Between a robot's front panel and each front wheel there is a slanted gap. Please close it, left and right.

Measure sideways from the robot's centreline, back from the panel's front face, and up from the ground. The panel ends 139.5 mm out and spans heights 120 to 298; your piece should continue it. A sensor bar begins at 299. The tyre's inner face runs 213 out.

To carry the piece there is the frame's steel floor plate, 4 mm thick, underside at 165. Its slanted edge runs from 146.9 out and 4.5 back to 194.5 out and 27.5 back. The frame is welded and coated as one.

A bumper takes the collisions. Allow for a hand pushing with 20 N at the top edge. Indoor use; 100 a year.

The piece only closes a gap, and a steel edge waits to carry it. So it is a flat plate of 1.5 mm DC01, laser-cut and welded along that edge, then coated with the frame. It has no bends or holes, and the same blank turned over serves the other side.

It is 66.6 mm long and 178 high, to match the panel. It starts 1.5 mm beside the panel's end and stops 201 mm out, 12 mm short of the tyre. The lower corner at the wheel has an 8 mm radius.

The weld is 53 mm long and the top edge stands 129 mm above it. A push of 20 N there gives 20 × 129 / (53 × 1.5² / 6) = 130 MPa. Soft DC01 can yield from about 140, so this is a cover and no handhold.

CAD program (CadQuery, mm):

```python
"""Nose corner, drawn flat: x runs along it from its end beside the panel, y is the height above the ground, and z the thickness.

CORNER_ENDS gives its ends in plan: out from the centreline, and backward, with the panel's front face at PANEL_Y.
"""

import math
import cadquery as cq

PANEL_Y = -326
SKIN_T = 1.5
CORNER_ENDS = ((141, PANEL_Y), (201, PANEL_Y + 29))  # the outside of a corner sheet beside the front panel
PANEL_Z = (120, 298)

length, (low, high) = math.dist(*CORNER_ENDS), PANEL_Z

corner = (
    cq.Workplane("XY", origin=(0, low, 0))
    .box(length, high - low, SKIN_T, centered=False)
    .edges("|Z and >X and <Y")
    .fillet(8)
)

result = corner
```
